At each end of a drone's cage, four 3 mm carbon rods meet at a point that overhangs the craft's aluminium plate. With that point as datum, the rods leave along (-62, 0, 117.5), (0, 0, -57) and (-42, ±118, 58.5), and end 8.5 to 9.1 mm from it. The last two close finished triangles, so they can only be pushed in through this part from behind. The plate's face is 6 mm below the datum and its edge at x = -28; M3 screws enter threaded posts under it at (-42, ±11). A 1 mm rubber sheet in the joint is to be squeezed to 0.8 mm. The datum may be pressed down with 33 N at most. Yearly need: 80, light and unharmed by damp.

The job is a short cantilever: 42 mm from the screws to the rods. I make it a flat tongue, 3.5 mm thick, that narrows from 31 mm at the two screws to the ball where the rods meet. Two triangular cut-outs lighten it, and a 3 mm spine along the middle stiffens it.

Sintered PA12 suits the four sockets, which point in four directions. Each is 14 mm deep with a 3.3 mm bore. Those of the two closing rods run right through the ball, so a rod can be slid in, or a broken one drilled out and replaced.

Collars of 0.8 mm round the screws set the rubber's squeeze. The weakest section is at the wide end of the cut-outs: 33 N × 36 mm on 27 mm³ is 44 MPa, against about 48 for PA12. That is little margin, so the first parts get a proof load.

The part in build123d (millimetres):

```python
"""Nose foot."""

import itertools
import math
from build123d import *

UP = (Align.CENTER, Align.CENTER, Align.MIN)
DOWN = (Align.CENTER, Align.CENTER, Align.MAX)
M3_CLEAR = 3.4
BAND_H = 45
NODES = {"crown": (0, 0, 197), "ridge": (183, 0, 146), "shoulder": (93, 151, 147), "flank": (0, 216, 89),
         "corner": (203, 118, 87), "side": (127, 211, 28.5), "nose": (245, 0, 28.5)}
ROD_STEP = 5
ROD_PLAY = 0.5
SOCKET_BORE = 3.3
NODE_R, SOCKET_D, SOCKET_TIP = 5, 7, 5.2
SOCKET_FLOOR, SOCKET_DEPTH = 8, 14  # the least floor, from a node's centre
CLOSERS = {"Eave rod": "shoulder", "Gable rod": "shoulder", "Ridge rod": "ridge", "Brow rod": "corner", "Corner prop": "corner", "Flank rod": "flank", "Nose rod": "nose"}
FOOT_T, FOOT_W, COLLAR_D = 3.5, 9, 5.6
RUBBER_GAP = 0.8
POST_AT = (203, 11)
STRUTS = {"Shoulder prop": ("side", "shoulder"), "Corner prop": ("side", "corner"), "Ridge prop": ("nose", "ridge"), "Nose post": ("nose", "nose"),
          "Flank rod": ("side", "flank"), "Nose rod": ("nose", "corner"), "Gable rod": ("shoulder", "flank"), "Hatch rod": ("flank", "shoulder"), "Eave rod": ("shoulder", "shoulder"),
          "Hip rod": ("shoulder", "corner"), "Ridge rod": ("ridge", "shoulder"), "Brow rod": ("ridge", "corner"),
          "Crown rod": ("ridge", "crown"), "Crown brace": ("shoulder", "crown"), "Base rod": ("ridge", "crown"), "Base brace": ("shoulder", "crown")}


def far_below(point):
    return point[1] > 0 > point[2]


def spans(rod):
    """The two nodes of each copy of a rod, from the cage's middle."""
    first, second = STRUTS[rod]
    across = (1, 1, 1) if first != second else (1, 1, -1) if first == "nose" else (-1, 1, 1)
    halves = (1,) if rod.startswith("Crown") else (-1,) if rod.startswith("Base") else (1, -1)
    found = []
    for k, j, i in itertools.product(halves, (1, -1), (1, -1)):
        a = tuple(s * v for s, v in zip((i, j, k), NODES[first]))
        b = tuple(s * t * v for s, t, v in zip((i, j, k), across, NODES[second]))
        if (a, b) not in found and (b, a) not in found:
            found.append((a, b))
    return [(a, b) for a, b in found if {first, second} != {"shoulder", "flank"} or far_below(a) == (rod == "Hatch rod")]


def rod_frame(a, b):
    """At node a: z toward node b, x out of the cage."""
    a, b = Vector(a), Vector(b)
    along, middle = (b - a).normalized(), (a + b) / 2
    out = Vector(middle.X / NODES["nose"][0] ** 2, middle.Y / NODES["flank"][1] ** 2, middle.Z / NODES["crown"][2] ** 2).normalized()
    return Plane(a, x_dir=out - along * out.dot(along), z_dir=along)


def full_length(rod):
    return int((math.dist(*spans(rod)[0]) - 2 * (SOCKET_FLOOR + ROD_PLAY)) // ROD_STEP * ROD_STEP)


def socket_floor(rod):
    return (math.dist(*spans(rod)[0]) - full_length(rod)) / 2 - ROD_PLAY


def arms(point):
    """Each rod at a node, with its frame there."""
    return [(rod, rod_frame(*pair)) for rod in STRUTS for a, b in spans(rod) for pair in ((a, b), (b, a)) if pair[0] == point]


def about_origin(frame):
    return Plane((0, 0, 0), x_dir=frame.x_dir, z_dir=frame.z_dir)


def socket(frame, start, end, root=SOCKET_D, tip=SOCKET_TIP):
    with BuildPart(mode=Mode.PRIVATE) as sleeve:
        with Locations(frame.offset(start)):
            Cone(root / 2, tip / 2, end - start, align=UP)
    return sleeve.part


def rod_seat(frame, start, end):
    """The bore for a rod's end, with its lead-in."""
    bore = SOCKET_BORE / 2
    with BuildPart(mode=Mode.PRIVATE) as seat:
        with BuildSketch(Plane.XZ):
            Polygon((0, start), (bore, start), (bore, end - 0.5), (bore + 0.3, end + 0.1), (0, end + 0.1), align=None)
        revolve(axis=Axis.Z)
    return frame.location * seat.part


def star(node, point, body=None, without=None):
    """A ball with one socket for each rod that meets at the point, closed unless the rod slides in through the node."""
    sockets = [(about_origin(frame), socket_floor(rod), CLOSERS.get(rod) == node) for rod, frame in arms(point) if rod != without]
    with BuildPart() as ball:
        Sphere(NODE_R, rotation=(20, 30, 0))
        for frame, floor, _ in sockets:
            add(socket(frame, 1, floor + SOCKET_DEPTH))
        if body:
            add(body)
        for frame, floor, through in sockets:
            add(rod_seat(frame, -SOCKET_DEPTH if through else floor, floor + SOCKET_DEPTH), mode=Mode.SUBTRACT)
    return ball.part


FOOT_Z = BAND_H / 2 + RUBBER_GAP - NODES["side"][2]  # a foot's sole, from its node
NOSE_LUGS = [(POST_AT[0] - NODES["nose"][0], j * POST_AT[1]) for j in (1, -1)]

(x, y), rim = NOSE_LUGS[0], FOOT_W / 2
with BuildPart() as tongue:
    with BuildSketch(Plane.XY.offset(FOOT_Z)) as plan:
        Polygon((x - rim, -y - rim), (x + rim, -y - rim), (0, -2), (0, 2), (x + rim, y + rim), (x - rim, y + rim), align=None)
        fillet(plan.vertices().group_by(Axis.X)[0], rim - 0.5)
        for j in (1, -1):
            Polygon((x + 6, 3 * j), (x + 6, 10.5 * j), (x + 27, 3 * j), align=None, mode=Mode.SUBTRACT)  # lightening
    extrude(amount=FOOT_T)
    with Locations(*[(*lug, FOOT_Z) for lug in NOSE_LUGS]):
        Cylinder(COLLAR_D / 2, RUBBER_GAP, align=DOWN)
        Hole(M3_CLEAR / 2)
    with BuildSketch(Plane.XZ):
        Polygon((x - 2, FOOT_Z + 1), (-1, FOOT_Z + 1), (-1, 2.5), (x / 2, 2.5), (x - 2, FOOT_Z + FOOT_T + 0.5), align=None)  # spine
    extrude(amount=1.5, both=True)

result = star("nose", NODES["nose"], tongue.part)
```
